- Guards the open end of a disk drive's spindle motor, and carries the contact that drains static from the shaft.
- Datum: spindle axis and the face of three bosses on the housing. They are tapped M4, at radius 66, at 90°, 210° and 330°.
- The motor behind is 70 across. The turning shaft ends 3 mm inside the datum face, and the ball in its end 2 mm inside.
- A leaf spring lies on the inner side, held by one M3 screw at radius 48, 0°. The charge must pass on to an earth strap under one of the M4 screws.
- Three rubber pads, 12 across, are stuck to the outside at radius 68, at 30°, 150° and 270°. In a knock they strike the drive's cover.
- Cooling air must reach the motor through at least 2,500 mm². Fingers must not.
- Room air, 4,000 a year.

Static has to cross this part from the leaf to the earth strap, so it must conduct. Steel DC01, 1.5 mm thick and zinc plated, does that. It also takes a self-clinching M3 nut for the spring's screw, in a 4.2 mm hole at radius 48.

It is a flat disc, laser cut, with no bends. The diameter of 150 mm comes from the rubber pads, whose outer edges lie at radius 74.

For air there are 63 holes of 8 mm in four rings, 3,170 mm² in all. A finger doesn't pass 8 mm, and the webs within each ring are 5 to 6 mm wide. The rings lie at radii 14, 26, 38 and 57 mm. The wide step between the last two leaves solid metal for the spring's nut, and the outer ring ends at 61 mm, just inside the pads.

Three 4.5 mm holes take the M4 screws.

The part in FreeCAD (millimetres):

```python
"""Motor shield."""

import math

import FreeCAD as App
import Part
from FreeCAD import Vector

THIN = 1.5
CLINCH = {3: (4.2, 6.3, 1.5), 4: (5.4, 7.9, 2), 6: (8.7, 11, 4)}  # self-clinching nuts: hole, body, height
SHIELD_D = 150
LEAF_ROOT = 48


def hole(x, y, d):
    return Part.makeCylinder(d / 2, THIN + 2, Vector(x, y, -THIN - 1))


def hole_ring(r, start, count, d):
    angles = [math.radians(start + i * 360 / count) for i in range(count)]
    return [hole(r * math.cos(a), r * math.sin(a), d) for a in angles]


shield = Part.makeCylinder(SHIELD_D / 2, THIN, Vector(0, 0, -THIN))
holes = []
for r, count in ((14, 6), (26, 12), (38, 18), (57, 27)):
    holes += hole_ring(r, 180 / count, count, 8)
holes += hole_ring(66, 90, 3, 4.5)
holes.append(hole(LEAF_ROOT, 0, CLINCH[3][0]))
shield = shield.cut(holes)

result = shield
Part.show(result)
```
